A toy robot of 236 g rides one rail on a narrow rubber tyre. This part closes the tyre's open side and keeps the wheel on the rail. Positions run outward from the rail's middle plane.

Mating parts:
- Tyre: side face at 2.6, radius 5.5 at its edge, slipped on before this part.
- Wheel hub, acetal: a round stub 4.88 across, from 2.6 to 6.0.
- Case boss, 5.6 across, fixed, with its face at 6.2.
- Rail: crown rounded to 2.1 radius, its top 5.0 from the axle's centre, and 4.2 wide from 2.1 below the top.

Duty:
- 179 rpm; sideways push up to the robot's weight, 2.3 N.
- The robot rocks a few degrees on the crown, and a child sets it on the rail by eye.
- Radius no more than 10.2, for the track's joints.

The maker fits it at the factory. Quantity: 50,000 a year.

The robot has to rock on the rail yet not climb off it, so the flange is close to the rail near the tread and opens outward. Its inner edge has a radius of 6.0 mm at the tyre's face, half a millimetre more than the tyre, which therefore cannot creep off. From there it flares to 6.8 mm radius at 3.5 mm out, which guides the wheel onto the rail.

It is pressed on. A bore of 4.8 mm on the 4.88 mm stub stretches it by 1.7%, which acetal bears, and about 2.9 mm of length between the lead-ins gives the grip. The bore's mouth is chamfered so it starts straight. Should the press fit ever loosen, the case boss stands 0.2 mm away and keeps the flange on.

A solid ring this thick would sink in the mould. A groove 2 mm deep in the outer face leaves walls of 1.3 mm at the bore and at the rim.

The part in CadQuery (millimetres):

```python
"""Wheel flange. The axle lies along x, with x = 0 in the rail's middle plane; outward is -x."""

import cadquery as cq

TYRE_X = 2.6
RIM_X = 3.5
FLANGE_LAND_R = 6
FLANGE_R, FLANGE_X, FLANGE_BORE = 6.8, -6, 4.8

flange = (
    cq.Workplane("XY")
    .polyline([
        (FLANGE_X, FLANGE_BORE / 2),
        (FLANGE_X, FLANGE_R),
        (-RIM_X, FLANGE_R),
        (-TYRE_X, FLANGE_LAND_R),
        (-TYRE_X, FLANGE_BORE / 2 + 0.2),
        (-TYRE_X - 0.2, FLANGE_BORE / 2),
    ])
    .close()
    .revolve(360, (0, 0, 0), (1, 0, 0))
)
flange = flange.faces("<X").edges(cq.selectors.RadiusNthSelector(-1)).fillet(0.4)
flange = flange.edges(cq.selectors.RadiusNthSelector(-1)).edges(">X").fillet(0.3)

groove = (
    cq.Workplane("YZ", origin=(FLANGE_X, 0, 0))
    .circle(FLANGE_R - 1.3)
    .circle(FLANGE_BORE / 2 + 1.3)
    .extrude(2)
)

result = flange.cut(groove)
```
